- Drives a sliding carriage along a fixed steel rack: module 6, 20° teeth.
- Datum: the shoulder of the reducer's vertical output shaft. Below it the shaft is 25 mm across and 34 mm long, with an 8 mm key 30 mm long and an M10 thread in its end.
- The rack lies from 32 to 48 mm below the shoulder. Flat bars cross under it, their tops also 48 mm below.
- As it wears, the carriage can sink 3 mm; nothing may touch the bars.
- The carriage can shift 0.5 mm sideways, towards the rack or away from it. The rack's tooth gaps are cut 0.4 mm wider than half the pitch.
- The shaft turns at 7.5 rev/min and the carriage must move at 40 mm/s. The reducer can be placed to suit.
- Force at the rack: 1,500 N rated, 2,000 N peak.
- Open to salt spray, greased.
- 5 a year.

Speed sets the size: 40 mm/s at 7.5 rev/min needs a pitch radius of 51 mm, which is 17 teeth of module 6. I turn the blank from C45 steel, hob the teeth, broach the keyway and zinc-plate it.

The gear is 43 mm high, so its lower face runs 5 mm above the bars. The toothed part is 18 mm high and meets 11 mm of the rack. At 2,000 N a tooth sees about 2,000/(11 × 6 × 0.3) = 101 MPa. Above it a 50 mm hub reaches up to the shoulder and gives the key its full length.

An M10 button-head screw, its head 5.5 mm high, and a washer 2.5 mm thick draw the gear against the shoulder. They sit in a recess 32 mm across and 8.5 mm deep, so nothing hangs below the teeth. An M6 set screw in the hub bears on the key.

CAD program (FreeCAD, mm):

```python
"""Pinion. A screw and washer in the recess draw it up against the shaft's shoulder.
z = 0 is its lower face and z points up; the shoulder lies at z = 43."""

import FreeCAD as App
import Part
from FreeCAD import Vector
from math import atan, cos, hypot, pi, radians, sin, sqrt, tan

X = Vector(1, 0, 0)
Z = Vector(0, 0, 1)
LEAD_IN = 0.5
MODULE, PINION_TEETH, BACKLASH = 6, 17, 0.8  # half the backlash is cut from these teeth, half from the rack's; it gives the mesh 1.1 of room sideways, and the carriage shifts 0.5
PINION_W = 18
PINION_H = 43
PINION_HUB = 50
PINION_RECESS_D = 32
PINION_RECESS = 8.5
OUTPUT_D, KEY_W, KEY_TO, SET_SCREW_Z = 25, 8, 15.8, 32  # DIN 6885 key 8 x 7

RACK_PITCH = pi * MODULE
PINION_TIP = MODULE * (PINION_TEETH + 2) / 2

pitch_r = MODULE * PINION_TEETH / 2
base_r, root_r = pitch_r * cos(radians(20)), pitch_r - 1.25 * MODULE


def flank(r, side):
    roll = sqrt(max((r / base_r) ** 2 - 1, 0))
    angle = (RACK_PITCH - BACKLASH) / 4 / pitch_r + tan(radians(20)) - radians(20) - roll + atan(roll)
    return Vector(r * cos(angle), side * r * sin(angle), 0)


def root(run, side):
    """The path of the hob's corner."""
    r, corner = hypot(root_r, run), (RACK_PITCH + BACKLASH) / 4 - 1.25 * MODULE * tan(radians(20)) - 0.2
    angle = pi / PINION_TEETH - (corner - run) / pitch_r - atan(run / root_r)
    return Vector(r * cos(angle), side * r * sin(angle), 0)


def foot(side):
    """The point where the tooth meets the root circle."""
    start = root(0.5, side)
    return start * (root_r / start.Length)


def spline(points):
    curve = Part.BSplineCurve()
    curve.interpolate(points)
    return curve.toShape()


def tooth_side(side):
    """The edges of one side of a tooth, from the root circle to the tip."""
    return [
        Part.LineSegment(foot(side), root(0.5, side)).toShape(),
        spline([root(run, side) for run in (0.5, 4, 8, 12, 16)] + [flank(base_r, side)]),
        spline([flank(base_r + (PINION_TIP - base_r) * (k / 6) ** 1.5, side) for k in range(7)]),
    ]


# One tooth and the gap after it, repeated around the pinion
pitch_angle = 360 / PINION_TEETH
tip = Part.Arc(flank(PINION_TIP, -1), Vector(PINION_TIP, 0, 0), flank(PINION_TIP, 1)).toShape()
gap_middle = Vector(root_r * cos(pi / PINION_TEETH), root_r * sin(pi / PINION_TEETH), 0)
next_foot = App.Rotation(Z, pitch_angle).multVec(foot(-1))
gap = Part.Arc(foot(1), gap_middle, next_foot).toShape()
tooth = tooth_side(-1) + [tip] + tooth_side(1)[::-1] + [gap]
outline = [edge.rotated(Vector(), Z, i * pitch_angle) for i in range(PINION_TEETH) for edge in tooth]
pinion = Part.Face(Part.Wire(outline)).extrude(Vector(0, 0, PINION_W))

# Hub with a chamfered top
hub = Part.makeCylinder(PINION_HUB / 2, PINION_H - 1 - PINION_W, Vector(0, 0, PINION_W))
hub_top = Part.makeCone(PINION_HUB / 2, PINION_HUB / 2 - 1, 1, Vector(0, 0, PINION_H - 1))
pinion = pinion.fuse(hub.fuse(hub_top)).removeSplitter()

# Shaft bore with its lead-in, and the recess for the washer
bore = Part.makeCylinder(OUTPUT_D / 2, PINION_H)
lead_in = Part.makeCone(OUTPUT_D / 2, OUTPUT_D / 2 + LEAD_IN, LEAD_IN, Vector(0, 0, PINION_H - LEAD_IN))
recess = Part.makeCylinder(PINION_RECESS_D / 2, PINION_RECESS).rotated(Vector(), Z, 180)  # seam away from the keyway
pinion = pinion.cut(bore).cut(lead_in).cut(recess)

# Keyway
pinion = pinion.cut(Part.makeBox(KEY_TO, KEY_W, PINION_H, Vector(0, -KEY_W / 2, 0)))

# M6 set screw, through the hub into the keyway
pinion = pinion.cut(Part.makeCylinder(6 / 2, 12, Vector(PINION_HUB / 2, 0, SET_SCREW_Z), -X))

result = pinion.removeSplitter()
Part.show(result)
```
